Along each side of a rock breaker's arm runs a hydraulic pipe, held at one place by a pair of clamps and at its end by a stop valve. One common seat is wanted for both, between them and the arm's side.

- Four M10 bolts, 55 long, come from outside through 40 mm of clamp or valve. They stand 33 apart along the pipe and 45 across it.
- The two clamps together cover 63 along the pipe and 70 across; the valve's body covers 60 by 70.
- The arm's side is a 9.53 plate of a closed box. It can't be reached from inside and mustn't be drilled.
- The hammer shakes everything some 470 times a minute, and hoses tug at the valve.
- Outdoors, painted with the arm.
- Four per machine, 160 a year.

The bolts need threads, and the arm's wall can't give them, so the seat is a block thick enough to hold the whole thread, welded on round its edge. Under 40 mm of clamp, a 55 mm bolt reaches 15 mm in. Plate of 15.88 takes all of that and still keeps the bolt's end off the arm's wall. Fifteen millimetres is 1.5 times the bolt's diameter, enough in S355.

At 70 × 80 the pad passes the clamps by 3.5 mm along the pipe and by 5 across, so both clamps and valve sit fully on it. Corners are rounded to 4.

It is laser cut, tumbled, and then drilled and tapped right through in a jig. One pattern of 33 × 45 serves both uses, so all four pads on a machine are the same.

The part in OpenSCAD (millimetres):

```openscad
// Clamp pad.

$fn = 96;

T16 = 15.88;
PIPE_PITCH = 45;
CLAMP_PAD = [70, 80];
CLAMP_PAD_R = 4;
PAD_BOLTS = [33, PIPE_PITCH];
PAD_POINTS = [for (i = [-1, 1], j = [-1, 1]) [i * PAD_BOLTS[0] / 2, j * PAD_BOLTS[1] / 2]];
PAD_THREAD = 10;  // M10, tapped through
eps = 0.01;

module centred(size, r = 0) {
    offset(r = r)
        offset(delta = -r)
            square(size, center = true);
}

module tapped_through(points, m, t) {
    for (p = points)
        translate([p[0], p[1], -eps])
            cylinder(d = m, h = t + 2 * eps);
}

// under each pipe's pair of clamps, and under its stop valve
module clamp_pad() {
    difference() {
        linear_extrude(height = T16)
            centred(CLAMP_PAD, CLAMP_PAD_R);
        tapped_through(PAD_POINTS, PAD_THREAD, T16);
    }
}

clamp_pad();
```
